Datum: the brush mat's inner end, on the axis; distances outward along it, mm.
- Carries the mat that scrubs the pool floor under a cleaning robot.
- Mat: elastic sleeve, split along its length, 134 long, bore 47.8, outside 54. Along the split it has six 3 mm eyes, the first at 10, then every 22.8. The owner swaps it by hand.
- Shaft: 8 mm, with a flat 3 mm above its axis from the inner end to 72.8.
- End discs, 45.2 across with rims 5 deep, close both ends at 1.3 and 129.3 and centre them on the shaft.
- Torque 0.43 N m, peak 0.87, both ways, 194 rpm.
- Flooded with pool water.
- 60,000 a year.

PP stands pool water, and it welds, which suits end discs that must stay in. The core is a tube 48.8 mm across, so the mat stretches by 1 mm and sits tight.

Six studs in one row take the mat's eyes. Their 3 mm necks carry 4.6 mm heads that the elastic eyes slip over and stay behind. The mould parts lengthwise through the stud row, which releases the heads without slides.

Two long cores form the inside and meet at a 3 mm web in the middle. The wall is 1.8 mm at the ends and grows to about 2.5 mm there through draft.

A 15 mm hub on the web has a D-shaped bore, 0.08 mm under the shaft. The flat carries the torque, and its end at 72.8 mm stops the hub. The end discs hold the tube straight, so the hub can be short.

The part in build123d (millimetres):

```python
"""Roller core. z runs outward from the core's inner end, which lies 1.3 outward of the mat's."""

import math
from build123d import *

DRAFT, LEAST_DRAFT = 1.0, 0.6
LAND = 6.5  # the straight part of a moulded seat
SHAFT_D, SHAFT_FLAT = 8, 3  # the shaft; its flat's height above the axis
ROLLER_X = 4.5
ROLLER_L = 134
MAT_R, CORE_R = 27, 24.4
FLAPS = 6
SLIT = 2.8
CORE_X = 5.8
CORE_L = 128
CORE_HUB = 15
CORE_WALL = 1.8
STUD_D = 3
STUD_HEAD = 4.6


def tan(degrees):
    return math.tan(math.radians(degrees))


def outline(corners, grow=0.0):
    """A closed outline through corners (u, v) or (u, v, radius), moved outward by grow."""
    p = [Vector(*c[:2]) for c in corners]
    hand = math.copysign(1, sum(a.X * b.Y - a.Y * b.X for a, b in zip(p, p[1:] + p[:1])))
    ends = []
    for k, c in enumerate(corners):
        a, b = (p[k] - p[k - 1]).normalized(), (p[(k + 1) % len(p)] - p[k]).normalized()
        out = (Vector(a.Y, -a.X) + Vector(b.Y, -b.X)) * (hand / (1 + a.dot(b)))
        tip, turn = p[k] + out * grow, math.atan2(a.cross(b).Z, a.dot(b))
        if len(c) > 2 and c[2]:
            r = max(c[2] + grow * math.copysign(1, turn * hand), 0.2)
            leg = r * math.tan(abs(turn) / 2)
            ends.append((tip - a * leg, tip + (b - a).normalized() * r * (1 / math.cos(turn / 2) - 1), tip + b * leg))
        else:
            ends.append((tip,))
    edges = []
    for here, there in zip(ends, ends[1:] + ends[:1]):
        if len(here) > 1:
            edges.append(Edge.make_three_point_arc(*here))
        if (there[0] - here[-1]).length > 1e-4:
            edges.append(Edge.make_line(here[-1], there[0]))
    return Wire(edges)


def prism(corners, a, b, plane=Plane.XY, draft=0.0, grow=0.0):
    """The outline pulled from a to b along the plane's normal, narrowing by the draft."""
    foot = plane.offset(a) * outline(corners, grow)
    if not draft:
        return Solid.extrude(Face(foot), plane.z_dir * (b - a))
    return Solid.make_loft([foot, plane.offset(b) * outline(corners, grow - abs(b - a) * tan(draft))], ruled=True)


def along(corners, y0, y1, draft=0.0, grow=0.0):
    """A front profile (x, z) pulled along y."""
    return prism(corners, -y0, -y1, Plane.XZ, draft, grow)


def rod(at, d, length, way=(0, 0, 1), draft=0.0):
    """A round pin or hole from at, narrowing by the draft."""
    plane = Plane(at, z_dir=way)
    if not draft:
        return Solid.make_cylinder(d / 2, length, plane)
    return Solid.make_cone(d / 2, d / 2 - length * tan(draft), length, plane)


def turned(profile):
    """A profile (r, z) revolved about z."""
    return Solid.revolve(Face(Plane.XZ * outline(profile)), 360, Axis.Z)


def flared(r, z0, z1, waist):
    """The side of a moulded bore: straight for a land each side of the waist, then opening."""
    levels = [z0, *(z for z in (waist - LAND, waist + LAND) if z0 < z < z1), z1]
    return [(r + max(0, abs(z - waist) - LAND) * tan(DRAFT), z) for z in levels]


def flat_bore(z0, z1, play, waist):
    """A bore for a shaft with its flat toward +x."""
    return turned([(0, z0), *flared((SHAFT_D + play) / 2, z0, z1, waist), (0, z1)]) - along([*flared(SHAFT_FLAT + play / 2, z0 - 1, z1 + 1, waist), (9, z1 + 1), (9, z0 - 1)], -9, 9)


def lead_in(z, d, way=1):
    """The chamfer at a bore's mouth."""
    return turned([(0, z), (d / 2 + 0.5, z), (d / 2 - 1.1, z + 1.6 * way), (0, z + 1.6 * way)])


CORE_LEAN, FLAP_PITCH = CORE_L / 2 * tan(LEAST_DRAFT), (ROLLER_L + SLIT) / FLAPS
STUDS = [(k + 0.5) * FLAP_PITCH - SLIT / 2 for k in range(FLAPS)]  # along the mat

mid, neck, head = CORE_L / 2, STUD_D / 2, STUD_HEAD / 2
stud = turned([(0, CORE_R - 1), (neck, CORE_R - 1), (neck, MAT_R + 0.2), (head, MAT_R + 0.2), (head, MAT_R + 0.8), (neck - 0.3, MAT_R + 2.2), (0, MAT_R + 2.2)])
with BuildPart() as core:
    add(rod((0, 0, 0), 2 * CORE_R, CORE_L))
    add([Plane((0, 0, z + ROLLER_X - CORE_X), (0, 0, 1), (1, 0, 0)) * stud for z in STUDS])
    for end, way in ((0, 1), (CORE_L, -1)):
        hub = mid - way * CORE_HUB / 2
        add(turned([(0, end), (CORE_R - CORE_WALL, end), (CORE_R - CORE_LEAN - CORE_WALL, mid - way * 1.5, 1), (7.2, mid - way * 1.5, 1), (6.8, hub), (0, hub)]), mode=Mode.SUBTRACT)
    add([flat_bore(mid - CORE_HUB / 2, mid + CORE_HUB / 2, -0.08, mid), lead_in(mid + CORE_HUB / 2, SHAFT_D, -1)], mode=Mode.SUBTRACT)

result = core.part
```
